The hollow tower of a micromanipulator, 30 mm deep and 39 wide, needs its open top closed against dust and fingers, and so does the upper end of the vertical slide on its front. Taking the tower's front face and mid-plane as datum, M2 threads lie 27 mm back at ±16.5 mm; in front, the fixed rails reach ±11 mm to the sides, while the moving rails rise past the top from ±11.5 mm outward, and a ceramic strip on the moving carriage passes 7.3 mm ahead of the face. Nothing loads the part beyond a touch, the next manipulator leaves 3 mm above the tower, and 280 are wanted each year for use in dry rooms.

This is a flat cover with no load, so it is laser-cut from 1.9 mm 5052-H32 sheet and needs no bend. The thickness takes the 1.05 mm deep countersink of an M2 screw with metal left below it, so the heads lie flush, and the whole stays within the 3 mm of headroom.

The main outline follows the tower, 30 by 39 mm. A tongue, 22 mm wide, runs out over the fixed half of the slide. Its sides stop at ±11 mm, so the moving rails pass with 0.5 mm to spare. It ends 6.8 mm ahead of the face, again 0.5 mm short of the ceramic strip. A plain rectangle would either leave the slide open or be struck by the rising rails.

The inner corners beside the tongue have a radius of 1 mm. Two screws near the rear edge hold the cap.

CAD program (CadQuery, mm):

```python
"""Tower cap."""

import cadquery as cq

CLEARANCE = {1.6: 1.8, 2: 2.4, 2.5: 2.9, 3: 3.4, 4: 4.5, 5: 5.5, 6: 6.6}
SUNK_HEAD = {2: 4.5, 2.5: 5.6, 3: 6.7, 4: 9, 5: 11.2}  # ISO 10642
RAIL = 5
LAND_W = 12
RAIL_LIFT = 0.3
ROOF = RAIL + RAIL_LIFT
RUNNER_T = 1
COVER_GAP = 0.5
WIDTH = 39
COVER_T = 1.9
TOWER_L = 30
Z_FACE = -3
CAP_SCREWS = [(27, y) for y in (-16.5, 16.5)]

w, tongue, nose = WIDTH / 2, LAND_W / 2 + RAIL, Z_FACE - ROOF + RUNNER_T + COVER_GAP

result = (
    cq.Workplane("XY")
    .polyline([(0, -w), (TOWER_L, -w), (TOWER_L, w), (0, w), (0, tongue), (nose, tongue), (nose, -tongue), (0, -tongue)])
    .close()
    .extrude(COVER_T)
    .edges("|Z")
    .edges(cq.selectors.BoxSelector((-1, -tongue - 1, -1), (1, tongue + 1, COVER_T + 1)))
    .fillet(1)
    .faces(">Z")
    .workplane(origin=(0, 0, 0))
    .pushPoints(CAP_SCREWS)
    .cskHole(CLEARANCE[2], SUNK_HEAD[2], 90)
)
```
